When a sweeper's disc brush hits a post, its head swings aside until a slotted plate meets a rubber buffer. This part carries the buffer on the brush's arm.

Heights are from the underside of the arm's floor:
- the steel floor is 2.3 mm thick, with a 19.3 mm hole;
- a steel closing plate above, also with a 19.3 mm hole, has its top at 53.6 mm;
- the buffer, a bought bush of 38 mm outside, 19 mm bore and 30 mm length, hangs from 0 to −30 mm and must be replaceable from below;
- the slotted plate pushes sideways with 3,000 N at −19 mm, either way;
- wet grit all round;
- two per machine, 400 a year.

A plain round pin fits what the neighbours offer: two holes in line and a bush. Bright bar of 19.05 mm goes through both holes and into the buffer without turning, so the part is only sawn and tapped.

The pin sticks out below the floor, so it bends most there: 3,000 × 19.2 / 679 = 85 MPa, against 235 for S235. That steel also welds readily to floor and closing plate, and two supports about 51 mm apart keep the pin upright.

The length is 86.6 mm: 30 mm for the buffer, 53.6 mm up to the closing plate's top, and 3 mm proud for the upper weld. An M8 thread, 20 mm deep in the foot, takes a screw and a large washer that hold the buffer on. It ends 10 mm below the floor, so the most loaded section is solid. The buffer's seat is masked when the arm is coated.

The part in OpenSCAD (millimetres):

```openscad
// Swing stop. z points up; the origin is the pin's middle, 13.3 mm above the underside of the arm's floor.

$fn = 96;

DISC_Y = 230;
DISC_R = 260;
DISC_TILT = 5;
ARM_FLOOR = 207;
ARM_EYE = 23;
STOP_BUFFER_L = 30;
PIVOT_Y = 560;
PIVOT_Z = 290;
PIVOT_D = 19.05;

// the pivot's height square to the tilted disc
ARM_PIVOT_Z = (PIVOT_Z - DISC_R * sin(DISC_TILT)) * cos(DISC_TILT)
            - (PIVOT_Y - DISC_Y) * sin(DISC_TILT);
ARM_TOP = ARM_PIVOT_Z + ARM_EYE;
SWING_STOP_Z = ARM_FLOOR - STOP_BUFFER_L;  // the foot of the stop pin
SWING_STOP_L = ARM_TOP + 3 - SWING_STOP_Z;

END_TAP = 20;  // depth of thread in a shaft's end
TAP_D = 8;     // M8
eps = 1;

module pin() {
    difference() {
        cylinder(d = PIVOT_D, h = SWING_STOP_L, center = true);
        translate([0, 0, -SWING_STOP_L / 2 - eps])
            cylinder(d = TAP_D, h = END_TAP + eps);
    }
}

pin();
```
